A ball head's housing turns on a fixed cone, and this ring keeps it there and serves as the brake's outer half. Measured up from the housing's foot, the cone has a 22 mm neck to 2 mm and then widens at 30 degrees to the axis, to 26 mm at 5.5 mm. The housing is 36 mm outside. Its foot can be bored out as far as a step 7 mm up, above which the bore is 24 mm. A glide washer below comes up to 0.3 mm when the head is slack, and the ring must not touch it.

Locking presses the cone down into the ring with 1,300 N. The ring must come out for cleaning, but never by itself. Quantity: 1,500 a year.

An M30 × 1 thread on the outside lets the ring screw into the foot and out again, and leaves about 3 mm of wall at the housing's foot. Low-strength threadlocker keeps it there. The ring stops hard against the step, so its height never needs adjusting.

It is 6.5 mm tall, and its underside sits 0.5 mm above the foot, 0.2 mm clear of the washer at its highest. Inside, the cone runs from 22.1 to 26.1 mm. That 0.1 mm of play keeps the plain parts of the two pieces apart, so the load is taken on the cone.

Two slots, 3 mm wide and 1.2 mm deep, take a two-pronged key. The ring is 6061-T6, with top face, thread and cone turned in one chucking, then hard anodised against wear.

The part in CadQuery (millimetres):

```python
"""Retaining ring. It is screwed into the housing's foot, tight against the step."""

from math import radians, tan
import cadquery as cq

BASE_D = 36
CONE_D = 26
CONE_NECK_D = 22
CONE_ANGLE = 30
CONE_Z = 2
PLAY = 0.1
RING_D = 30
RING_Z = 0.5
STEP_Z = 7
RING_CHAMFER = 0.7
KEY_SLOT_W, KEY_SLOT_DEPTH = 3, 1.2  # for a two-pronged key


def turned(corners):
    """A solid of revolution about Z from corners (radius, z)."""
    return cq.Workplane("XZ").polyline(corners).close().revolve(360, (0, 0, 0), (0, 1, 0))


def on_cone(d):
    """The point (radius, z) of the pan brake's cone at this diameter."""
    return d / 2, CONE_Z + (d - CONE_NECK_D) / 2 / tan(radians(CONE_ANGLE))


neck, rim, r = CONE_NECK_D + PLAY, CONE_D + PLAY, RING_D / 2
ring = turned([(neck / 2, RING_Z), (r - RING_CHAMFER, RING_Z), (r, RING_Z + RING_CHAMFER), (r, STEP_Z - RING_CHAMFER),
               (r - RING_CHAMFER, STEP_Z), (rim / 2, STEP_Z), on_cone(rim), on_cone(neck)])
ring = ring.cut(
    cq.Workplane("XY", origin=(0, 0, RING_Z))
    .box(BASE_D, KEY_SLOT_W, KEY_SLOT_DEPTH, centered=(True, True, False))
)

result = ring
```
